An ultrasonic rangefinder looks out through the nose plate of a tunnel robot, and it needs a holder behind that plate. The datum is the plate's inner face, midway between the two can holes; y runs back into the hull.

The board is 45 × 20 × 1.6 mm, with M2 holes on 41 × 16 mm. Its two cans, 16 mm across on 26 mm centres, go through 16.5 mm holes and must not touch them. That puts the board's rear face at y 10. Behind it, solder joints stand out 2 mm as far as x ±19, and a 12 × 4 mm socket, 6.5 mm below centre, stands out 7 mm and takes a plug.

Two M3 screws come through the plate from outside at x ±49, 6 mm above centre. Lamp nuts begin at x ±62. The unit weighs under 10 g, but must come out as one for repair. Quantity: 100 a year, in damp air.

Everything here follows from holding a light board 10 mm behind a plate without shorting it. I bend a hat from 2 mm 5052, laser-cut and anodised, 26 mm high.

Its web lies 13 mm behind the nose plate. That leaves 3 mm behind the board for insulating spacers, so the 2 mm solder joints clear the metal by 1 mm. A 34 × 18 mm window lets the socket and its plug through. The four board holes are tapped M2 in the web, so no loose nuts are needed there.

The hat is 72 mm wide outside, which clears the 45 mm board. Its ears end at x ±56, 6 mm short of the lamp nuts. Each has a 4.2 mm hole for an M3 clinch nut, so two screws from outside free the whole unit.

CAD program (build123d, mm):

```python
"""Rangefinder bracket. A hat behind the front plate; its origin is on that plate's inner face, between the cans."""

from build123d import *

SHEET = 2
CLINCH_HOLE = 4.2
SENSOR_Z = 84
FRONT_SCREW_X, FRONT_SCREW_Z = 49, 90
SONAR_HOLES = (41, 16)
SONAR_Y = 12
SONAR_GAP = 3
BRIDGE_Y, BRIDGE_W, BRIDGE_H = SONAR_Y + SONAR_GAP, 72, 26  # rangefinder bracket
X, Y, Z = Vector(1, 0, 0), Vector(0, 1, 0), Vector(0, 0, 1)
ACROSS = Plane(origin=(0, 0, 0), x_dir=X, z_dir=-Y)  # sketches in x and z


def grid(w, h, x=0, y=0):
    """The corners of a rectangle, or the ends of a line if one side is 0."""
    return sorted({(x + i * w / 2, y + j * h / 2) for i in (-1, 1) for j in (-1, 1)})


def formed(plane, points, width, t=SHEET, r=None):
    """Sheet bent along a middle line that is sketched on the plane, as wide to one side as to the other; r is the inside radius."""
    r = r or t
    points = [Vector(p) for p in points]
    legs = [(b - a).normalized() for a, b in zip(points, points[1:])]
    corners = list(zip(points, legs[:1] + legs, legs + legs[-1:]))
    sides = {side: [p + Z.cross(a + b) * (side * t / 2 / (1 + a.dot(b))) for p, a, b in corners] for side in (-1, 1)}
    with BuildSketch(plane) as section:
        Polygon(*sides[-1], *reversed(sides[1]), align=None)
        for side, line in sides.items():
            for corner, (_, a, b) in zip(line[1:-1], corners[1:-1]):
                fillet(section.vertices().sort_by_distance(corner)[0], r if side * a.cross(b).Z > 0 else r + t)
    extrude(section.sketch, amount=width / 2, both=True)


def pierce(plane, d, spots, depth=SHEET):
    """Round holes from the plane into the piece."""
    with BuildSketch(plane) as holes:
        with Locations(*spots):
            Circle(d / 2)
    extrude(holes.sketch, amount=depth, mode=Mode.SUBTRACT)


half, ear, x, y = SHEET / 2, FRONT_SCREW_X + 7, BRIDGE_W / 2 - SHEET / 2, BRIDGE_Y - SHEET / 2
with BuildPart() as bracket:
    formed(Plane.XY, [(-ear, half), (-x, half), (-x, y), (x, y), (x, half), (ear, half)], BRIDGE_H)
    fillet([e for e in bracket.edges().filter_by(Axis.Y) if abs(e.center().X) > ear - 0.1], 3)
    with BuildSketch(ACROSS.offset(-BRIDGE_Y)):
        RectangleRounded(SONAR_HOLES[0] - 7, SONAR_HOLES[1] + 2, 2)
    extrude(amount=SHEET, mode=Mode.SUBTRACT)
    pierce(ACROSS.offset(-BRIDGE_Y), 2, grid(*SONAR_HOLES))  # M2
    pierce(ACROSS.offset(-SHEET), CLINCH_HOLE, grid(2 * FRONT_SCREW_X, 0, 0, FRONT_SCREW_Z - SENSOR_Z))

result = bracket.part
```
